This part grips one wall of a flat plastic bag by vacuum, so that a packing machine can pull the bag open.

- It pushes by hand onto a hollow barbed fitting that supplies the vacuum. Measured down from the fitting's collar: 8 mm stem, back of the 10 mm barb at 9 mm, end of the 6 mm nose at 14 mm. It seals on the stem and stops against the collar.
- Room below the collar: 38 mm across, 27 mm high.
- Thin film must seal with at most 2 N of pressing, and must neither enter the suction opening nor block the air.
- It may shorten by 2 mm as it grips.
- At -0.9 bar it holds 49 N straight off stiff work and 41.5 N sideways, and releases the work before leaving the fitting.
- Surroundings run from -20 to 120 °C.
- 100,000 are needed a year.

49 N at -0.9 bar needs a sealed circle of 26.3 mm. The seal creeps inward under vacuum, so I make the lip 33 mm across, with its root at 26 mm.

Blue silicone of 50 Shore A stands the temperatures and lets one compression moulding be both soft lip and firm neck. The lip thins from about 1.3 mm to a 0.4 mm rim, the least I trust to fill.

Six studs and three broken rings of ribs stop the film after 1 mm of travel. Their gaps are staggered: air passes, but film can't fold into a straight channel towards the 4 mm port.

The 6 mm bore stretches by a third over the stem to seal. The 8 mm groove catches the barb, and a 2 mm deep cone leads the nose in. A loose pin forms the socket, and the rubber stretches off it; 0.5 mm radii in the groove guard against tearing. Ribs and studs have 3 degrees of draft.

CAD program (FreeCAD, mm):

```python
"""Cup, lip down: Z = 0 is the lip's free edge, and the top face, at Z = HEIGHT, meets the fitting's collar.

The socket's depths run down from that top face; GROOVE_DEPTH reaches the groove's lower wall.
"""

from math import asin, cos, pi, radians, sin, tan
import FreeCAD as App
import Part
from FreeCAD import Vector

HEIGHT = 23.5
NECK_TOP_D = 15
NECK_EDGE_R = 0.3
NECK_FOOT_D = 17
NECK_BLEND_R = 0.5
SHOULDER_D = 21.5
SHOULDER_Z = 6
SHOULDER_R = 2
LIP_D = 33
LIP_EDGE = 0.4  # a thin square rim in place of a feather edge, so that it fills
LIP_ROOT_D = 26
LIP_ROOT_R = 1  # blend from the sealing band into the floor
ENTRY_D = 8
ENTRY_DEPTH = 2
BORE_D = 6
BORE_DEPTH = 14
GROOVE_D = 8
GROOVE_W = 2.5
GROOVE_DEPTH = 11
GROOVE_R = 0.5  # round corners, so that the hot cup strips off the core pin without tearing
PORT_D = 4
TIP_Z = 1
TIP_R = 0.2
OUTER_FLOOR_Z = 2
INNER_FLOOR_Z = 2.5
INNER_FLOOR_D = 17.5
DRAFT = 3  # on ribs, studs and the floor's step
SECTORS = 6
PITCH = 360 / SECTORS
STUD_RING_D = 9.8
STUD_GAP = 1.8
STUD_NOSE_R = 1
STUD_CORNER_R = 0.7
RIB_W = 1.2
INNER_RING_D, INNER_RIB_ANGLE = 14.8, 44
MIDDLE_RING_D, MIDDLE_RIB_ANGLE = 19.4, 36
OUTER_RING_D, OUTER_RIB_ANGLE = 25, 52


def half_section(*corners):
    """Face on the XZ plane through corners (r, z) or, where rounded, (r, z, radius).

    The last corner is sharp.
    """
    points = [Vector(c[0], 0, c[1]) for c in corners]
    edges = []
    last = points[-1]
    for i, c in enumerate(corners):
        p = points[i]
        if len(c) == 2:
            edges.append(Part.LineSegment(last, p).toShape())
            last = p
            continue
        back = (points[i - 1] - p).normalize()
        ahead = (points[(i + 1) % len(points)] - p).normalize()
        half = back.getAngle(ahead) / 2
        start = p + back * (c[2] / tan(half))
        end = p + ahead * (c[2] / tan(half))
        middle = p + (back + ahead).normalize() * (c[2] / sin(half) - c[2])
        edges.append(Part.LineSegment(last, start).toShape())
        edges.append(Part.Arc(start, middle, end).toShape())
        last = end
    return Part.Face(Part.Wire(edges))


def body_section():
    """Half section (r, z) of floors, lip, skirt, shoulder and neck."""
    lean = (INNER_FLOOR_Z - OUTER_FLOOR_Z) * tan(radians(DRAFT))
    return half_section(
        (0, INNER_FLOOR_Z), (INNER_FLOOR_D / 2, INNER_FLOOR_Z),
        (INNER_FLOOR_D / 2 + lean, OUTER_FLOOR_Z), (LIP_ROOT_D / 2, OUTER_FLOOR_Z, LIP_ROOT_R),
        (LIP_D / 2, 0), (LIP_D / 2, LIP_EDGE),
        (SHOULDER_D / 2, SHOULDER_Z, SHOULDER_R), (NECK_FOOT_D / 2, SHOULDER_Z, NECK_BLEND_R),
        (NECK_TOP_D / 2, HEIGHT, NECK_EDGE_R), (0, HEIGHT))


def socket_section():
    """Half section (r, z) of port, bore, barb groove and entry cone."""
    groove_z = HEIGHT - GROOVE_DEPTH
    return half_section(
        (0, INNER_FLOOR_Z), (PORT_D / 2, INNER_FLOOR_Z),
        (PORT_D / 2, HEIGHT - BORE_DEPTH), (BORE_D / 2, HEIGHT - BORE_DEPTH),
        (BORE_D / 2, groove_z), (GROOVE_D / 2, groove_z, GROOVE_R),
        (GROOVE_D / 2, groove_z + GROOVE_W, GROOVE_R), (BORE_D / 2, groove_z + GROOVE_W),
        (BORE_D / 2, HEIGHT - ENTRY_DEPTH), (ENTRY_D / 2, HEIGHT), (0, HEIGHT))


def polar(r, angle):
    """Vector in the XY plane; angle in radians."""
    return Vector(r * cos(angle), r * sin(angle), 0)


def stud_outline(grow=0):
    """One stud on +X: what the radial channels leave of a disc, with its nose toward the port.

    grow offsets the outline outward.
    """
    half = radians(PITCH / 2)
    side = half + pi / 2  # direction square to the channel wall
    nose = Vector((STUD_GAP / 2 + STUD_NOSE_R) / sin(half), 0, 0)
    reach = STUD_RING_D / 2 - STUD_CORNER_R
    turn = half - asin((STUD_GAP / 2 + STUD_CORNER_R) / reach)
    corner = polar(reach, turn)
    nose_r, corner_r = STUD_NOSE_R + grow, STUD_CORNER_R + grow
    upper = [
        nose + polar(nose_r, side),
        corner + polar(corner_r, side),
        corner + polar(corner_r, (side + turn) / 2),
        corner + polar(corner_r, turn),
    ]
    lower = [Vector(p.x, -p.y, 0) for p in upper]
    curves = [
        Part.LineSegment(upper[0], upper[1]),
        Part.Arc(upper[1], upper[2], upper[3]),
        Part.Arc(upper[3], Vector(STUD_RING_D / 2 + grow, 0, 0), lower[3]),
        Part.Arc(lower[3], lower[2], lower[1]),
        Part.LineSegment(lower[1], lower[0]),
        Part.Arc(lower[0], nose - Vector(nose_r, 0, 0), upper[0]),
    ]
    return Part.Wire([c.toShape() for c in curves])


def rib_outline(ring_d, angle, grow=0):
    """One arc of a broken ring, centred on +X; angle is its length over its round ends.

    grow offsets the outline outward.
    """
    radius = (ring_d - RIB_W) / 2
    half = (radians(angle) - RIB_W / radius) / 2
    end_r = RIB_W / 2 + grow
    outer, inner = radius + end_r, radius - end_r
    curves = [
        Part.Arc(polar(outer, -half), polar(outer, 0), polar(outer, half)),
        Part.Arc(polar(outer, half), polar(radius, half) + polar(end_r, half + pi / 2), polar(inner, half)),
        Part.Arc(polar(inner, half), polar(inner, 0), polar(inner, -half)),
        Part.Arc(polar(inner, -half), polar(radius, -half) + polar(end_r, -half - pi / 2), polar(outer, -half)),
    ]
    return Part.Wire([c.toShape() for c in curves])


def support(outline, *size):
    """A rib or stud, drafted from its rounded tip up to the level of the inner floor."""
    grow = (INNER_FLOOR_Z - TIP_Z) * tan(radians(DRAFT))
    tip = outline(*size).translated(Vector(0, 0, TIP_Z))
    root = outline(*size, grow=grow).translated(Vector(0, 0, INNER_FLOOR_Z))
    post = Part.makeLoft([tip, root], True, True)
    tip_edges = [e for e in post.Edges if e.CenterOfMass.z < TIP_Z + 0.01]
    return post.makeFillet(TIP_R, tip_edges)


origin, axis = Vector(0, 0, 0), Vector(0, 0, 1)
body = body_section().revolve(origin, axis, 360)
socket = socket_section().revolve(origin, axis, 360)
stud = support(stud_outline)
inner_rib = support(rib_outline, INNER_RING_D, INNER_RIB_ANGLE)
middle_rib = support(rib_outline, MIDDLE_RING_D, MIDDLE_RIB_ANGLE)
outer_rib = support(rib_outline, OUTER_RING_D, OUTER_RIB_ANGLE)

# Each ring stands before the gaps of the next: air gets through, but film finds no straight channel.
supports = []
for i in range(SECTORS):
    for post in (stud, middle_rib):
        supports.append(post.rotated(origin, axis, i * PITCH))
    for post in (inner_rib, outer_rib):
        supports.append(post.rotated(origin, axis, (i + 0.5) * PITCH))

result = body.cut(socket).multiFuse(supports).removeSplitter()
Part.show(result)
```
